In the upper arm of a small robot, a 57 mm stepper (four holes on a 47.14 mm square, pilot 38.1 x 1.6) drives a 10 mm cross shaft through steel bevel gears. Height is from the motor's face: the shafts cross at 38.1, and the pinion, 18 mm across, ends at 18.5, the motor's shaft at 21. Along the cross shaft, from the motor's axis, the wheel's hub starts at +6.6 and its teeth at +4.9, from 19 mm radius outward; a 1 mm shim parts the hub from the shaft's bearing; belt teeth end at -23.4, and the belt pulls 269 N at -28.2. Motor and shaft must move together 1 mm each way along the motor's axis to tension that belt. They are held by two M4 screws through a wall 28.8 mm beside the axis (on the right, seen from the belt's end with the motor below), at heights 14 and 54 and at -9 along the shaft, and pushed off a beam at height 68. The motor gets warm. Ten a year.

The bevel pair must keep its mesh while the belt is tensioned, so one piece holds the motor and both bearings of the cross shaft, and all of it slides. It is printed in ASA, which stands the motor's heat better than PETG, with both bearing seats upright.

A 57 mm square flange, 6 thick, takes the motor on four M4 inserts. A block 27 mm wide rises from it to height 60. Two 10 x 22 x 6 bearings sit in its sides, their middles 22.6 mm apart. The belt hangs 8.2 mm outside the near one, which therefore bears 269 x 30.8 / 22.6 = 367 N.

On the wheel's side the block stops at +4 to clear the teeth. Only a 30 mm boss goes on to +5.6, inside them, for the far bearing. The pinion's 21 mm bore breaks out of that side, where the gears mesh. Two M5 inserts in the top take jack screws that push against the beam.

The part in FreeCAD (millimetres):

```python
"""Gear case. Holds the elbow motor and both bearings of the cross shaft, so that the bevel pair keeps its mesh when it slides.

The motor's axis is z, and its face lies at z = 31, not 0; y runs along the cross shaft toward the wheel, and the wall is on the +x side.
"""

import math
import FreeCAD as App
import Part
from FreeCAD import Vector

UPPER_L = 229.5
LEAD_IN = 0.5
PLAY = 0.15  # each side of a printed register
GAP = 0.4  # beside a turning piece
PRESS = 0.08  # a bearing in a printed seat, or on a printed journal
SHIM = {5: (10, 0.5), 8: (14, 0.5), 10: (16, 1)}  # DIN 988: outside, thickness
INSERT_L = {2: 4, 3: 4, 4: 6, 5: 7}  # heat-set; the hole is 1 over the thread
B6900 = (10, 22, 6)
PITCH = 5
M23_S = 57
M23_HOLES = 47.14
M23_PILOT = 38.1
M23_PILOT_H = 1.6
M23_SHAFT = (6.35, 21, 19)  # diameter, length, length of the flat
DRIVE_TEETH = 14
ELBOW_MOTOR_Z = 31
MOTOR_ROOM = 0.3
ELBOW_WHEEL = (20, (6.6, 22), 16.5)
ELBOW_TEETH = 35
ELBOW_BELT = 445
CASE_FLANGE = 6
CASE_FRONT = -18
CASE_Y = (-23, 4)
CASE_BOSS_D = 30
CASE_TOP = 91
CASE_BORE = 21
CASE_SCREWS = [(-9, 45), (-9, 85)]
ELBOW_JACKS = [(-11, -18), (11, -18)]
ON_AXIS = [(0, 0)]


def both(half, middle=0):
    return middle - half, middle + half


def square(side, centre=(0, 0)):
    return [(x, y) for x in both(side / 2, centre[0]) for y in both(side / 2, centre[1])]


def place(axis, along, at=(0, 0)):
    """A point on a line parallel to an axis."""
    a, b = at
    points = {"x": (along, a, b), "y": (a, along, b), "z": (a, b, along)}
    return Vector(*points[axis])


def block(x, y, z):
    return Part.makeBox(x[1] - x[0], y[1] - y[0], z[1] - z[0], Vector(x[0], y[0], z[0]))


def round_feature(axis, profile, spots):
    """Solids round an axis from (diameter, position) corners, one for each step of the profile."""
    solids = []
    for spot in spots:
        for (d0, p0), (d1, p1) in zip(profile, profile[1:]):
            start = place(axis, p0, spot)
            way = place(axis, p1, spot) - start
            if d0 == d1:
                solids.append(Part.makeCylinder(d0 / 2, way.Length, start, way))
            else:
                solids.append(Part.makeCone(d0 / 2, d1 / 2, way.Length, start, way))
    return solids


def toward(span, amount):
    return math.copysign(amount, span[1] - span[0])


def boss(axis, d, span, spots=ON_AXIS):
    return round_feature(axis, [(d, span[0]), (d, span[1])], spots)


def bore(axis, d, span, spots=ON_AXIS):
    return round_feature(axis, [(d, span[0]), (d, span[1])], spots)


def seat(axis, d, span, spots=ON_AXIS, lead=LEAD_IN):
    """A fitting bore, from its chamfered mouth to its floor."""
    return round_feature(axis, [(d + 2 * lead, span[0]), (d, span[0] + toward(span, lead)), (d, span[1])], spots)


def bearing_seat(axis, bearing, mouth, floor, spot=(0, 0)):
    """Grips the outer ring; the floor is relieved under the inner one."""
    grip = seat(axis, bearing[1] - PRESS, (mouth, floor), [spot])
    relief = bore(axis, ring_face(bearing)[1], (mouth, floor + toward((mouth, floor), LEAD_IN)), [spot])
    return grip + relief


def insert_hole(axis, size, mouth, way, spots, spare=1.5):
    return bore(axis, size + 1, (mouth, mouth + way * (INSERT_L[size] + spare)), spots)


def ring_face(bearing):
    """Diameters up to which a shoulder touches the inner ring only, and from which the outer ring only."""
    d, outside, _ = bearing
    return d + 0.3 * (outside - d), outside - 0.3 * (outside - d)


def pitch_r(teeth):
    return teeth * PITCH / (2 * math.pi)


def belt_path(wheels):
    """For (x, y, pitch radius) in anticlockwise order, a negative radius being an idler on the belt's back:
    each wheel with the heading at which the belt arrives, its wrap, and the free run after it."""
    headings, runs = [], []
    for (x0, y0, r0), (x1, y1, r1) in zip(wheels, wheels[1:] + wheels[:1]):
        span = math.hypot(x1 - x0, y1 - y0)
        headings.append(math.atan2(y1 - y0, x1 - x0) + math.asin((r0 - r1) / span))
        runs.append(math.sqrt(span**2 - (r0 - r1) ** 2))
    wraps = [(headings[k] - headings[k - 1]) * math.copysign(1, w[2]) % math.tau * abs(w[2]) for k, w in enumerate(wheels)]
    return [(w, headings[k - 1], wraps[k], runs[k]) for k, w in enumerate(wheels)]


def belt_length(wheels):
    return sum(wrap + run for _, _, wrap, run in belt_path(wheels))


def taut(wheels_at, length, slack, tight):
    """The setting between slack and tight at which a belt of that length just fits."""
    for _ in range(40):
        middle = (slack + tight) / 2
        slack, tight = (middle, tight) if belt_length(wheels_at(middle)) < length else (slack, middle)
    return middle


def centres(big, small, length):
    return taut(lambda c: [(0, 0, pitch_r(big)), (c, 0, pitch_r(small))], length, pitch_r(big), length / 2)


CROSS_AXLE = (0, UPPER_L - centres(ELBOW_TEETH, DRIVE_TEETH, ELBOW_BELT))
BAY_X = M23_S / 2 + MOTOR_ROOM
CASE_FAR_Y = ELBOW_WHEEL[1][0] - SHIM[10][1]

flange, near = (ELBOW_MOTOR_Z, ELBOW_MOTOR_Z + CASE_FLANGE), CASE_Y[0]
case = block(both(M23_S / 2), both(M23_S / 2), flange)
case = case.fuse(block((CASE_FRONT, BAY_X), CASE_Y, (flange[0], CASE_TOP)))
case = case.fuse(boss("y", CASE_BOSS_D, (CASE_Y[1], CASE_FAR_Y), [CROSS_AXLE])[0]).removeSplitter()

cuts = seat("z", M23_PILOT + 2 * PLAY, (flange[0], flange[0] + M23_PILOT_H + GAP))
cuts += bore("z", CASE_BORE, (flange[0], flange[0] + M23_SHAFT[1] + 1))
cuts += bearing_seat("y", B6900, near, near + B6900[2], CROSS_AXLE)
cuts += bearing_seat("y", B6900, CASE_FAR_Y, CASE_FAR_Y - B6900[2], CROSS_AXLE)
cuts += bore("y", B6900[0] + 2, (near, CASE_FAR_Y), [CROSS_AXLE])
cuts += insert_hole("z", 4, flange[0], 1, square(M23_HOLES), spare=0)
cuts += insert_hole("x", 4, BAY_X, -1, CASE_SCREWS)
cuts += insert_hole("z", 5, CASE_TOP, -1, ELBOW_JACKS, spare=2)
for tool in cuts:
    case = case.cut(tool)

result = case.removeSplitter()
Part.show(result)
```
